This is the live metal of a heater's supply terminal: 220 V, 0.5 A, two per heater, 60,000 a year.

It joins a supply core from the front (1 to 4 mm²; rigid up to 2.7 mm across, flexible up to 3.0) to a solid heater lead from the rear, 1.0 mm across. Each is held by its own M3 × 6 flat-point screw from above.

It lies loose in a ceramic tunnel 5.1 wide and 7.3 high with 2 mm corners. Measured along it from the block's middle, the tunnel runs from −7.1 (front) to +9.5 (open rear). The screws stand at ±4.2. The core arrives through a 4 mm round throat whose axis is 2.45 above the tunnel's floor. Keep live metal at least 2 mm inside the rear opening.

The ceramic must not carry the clamping force. It gets hot, up to 240 °C, and the air is damp.

Core and screw both press on the same piece of metal if the core lies in a bore and the screw is threaded through the roof above it. The clamping force then closes inside the insert, and the ceramic feels none of it.

The part is sawn from brass C360 bar with one rounded section, 4.8 × 7 mm, and is drilled, tapped and nickel-plated against the damp. At 13.5 mm long it ends 2.75 mm inside the rear opening.

The 3.3 mm bore clears a 3.0 mm flexible core and leaves 0.75 mm of brass at each side. It lies 1.05 mm below the middle, in line with the throat. That leaves 2.9 mm for the M3 thread above, about one diameter, and 0.8 mm below. Countersinks of 4.2 mm, just wider than the throat, keep strands from catching.

Both ends are alike, so it can go in either way round. A screw can close to 0.45 mm above the bore's floor, enough to grip the 1.0 mm lead.

The part in FreeCAD (millimetres):

```python
"""Terminal insert."""

import FreeCAD as App
import Part
from FreeCAD import Vector

M3 = 3
CLAMP_Y = 4.2
INSERT_W, INSERT_H, INSERT_L, INSERT_R = 4.8, 7, 13.5, 2
BORE, BORE_MOUTH, BORE_DROP = 3.3, 4.2, 1.05  # the bore lies low, to leave a diameter of thread above it

body = Part.makeBox(INSERT_W, INSERT_L, INSERT_H, Vector(-INSERT_W / 2, -INSERT_L / 2, -INSERT_H / 2))
body = body.makeFillet(INSERT_R, [e for e in body.Edges if e.BoundBox.YLength > INSERT_L / 2])

body = body.cut(Part.makeCylinder(BORE / 2, INSERT_L + 2, Vector(0, -INSERT_L / 2 - 1, -BORE_DROP), Vector(0, 1, 0)))
for side in (-1, 1):
    # 90 degree countersink: as deep as the radii differ
    body = body.cut(Part.makeCone(BORE_MOUTH / 2, BORE / 2, (BORE_MOUTH - BORE) / 2,
                                  Vector(0, side * INSERT_L / 2, -BORE_DROP), Vector(0, -side, 0)))
for y in (-CLAMP_Y, CLAMP_Y):
    body = body.cut(Part.makeCylinder(M3 / 2, INSERT_H / 2 + BORE_DROP, Vector(0, y, -BORE_DROP)))

result = body
Part.show(result)
```
